- Stiffens the welded head of a seam welding machine, which is pushed along the seam by its back plate.
- Datum: the corner where the outer face of the head's side cheek meets the back plate.
- Cheek: 15 mm thick, reaching 118 mm forward from the back plate.
- Back plate: 20 mm thick, continuing 45 mm sideways beyond the cheek.
- Three ribs lie level in this corner, 82 mm apart in height.
- Load: the drive can push with 2.4 kN along the seam. The resistance acts on the ram's axis, 43 mm in front of the back plate, and tries to swing the head sideways.
- Warm, with weld spatter.
- 180 a year are needed.

The push swings the head with 2.4 kN × 43 mm = 103 N m. Shared by three ribs, that is 34 N m each, even if the cheek's own weld is ignored.

Each rib is a 12 mm plate that reaches 44 mm out from the cheek, 1 mm short of the back plate's edge. Its inner corner has a 10 mm chamfer, which leaves 34 mm against the back plate and 88 mm along the cheek. At the back plate the section modulus is 12 × 34²/6 = 2,310 mm³, so the stress is about 15 MPa, which is low. The rib is there for stiffness.

The outline tapers from 44 mm at the back to 8 mm at the front, as the moment fades towards the ram. A 12 mm flat at the wide end and the 8 mm front edge avoid points that would burn off.

It is cut from S235 plate, welded along both edges and painted with the head.

The chamfer makes room for the cheek's own weld, which runs down the same corner. A square corner would bring the stress down to about 9 MPa, but it would foul that weld, and the rib couldn't seat on both plates.

CAD program (CadQuery, mm):

```python
"""Head rib. The corner of cheek and back plate is at x = 43, y = 0: x runs back from the ram's axis, y outward from the cheek, z down."""

import cadquery as cq

PLATE_T = 20
SEAM_X = -125
HEAD_BACK = -62

HEAD_REACH = HEAD_BACK - SEAM_X - PLATE_T
shape = [
    (HEAD_REACH - 10, 0), (HEAD_REACH, 10),  # the chamfer clears the cheek's own weld
    (HEAD_REACH, 44), (HEAD_REACH - 12, 44), (-55, 8), (-55, 0),
]
thickness = 12

result = cq.Workplane("XY").polyline(shape).close().extrude(thickness)
```
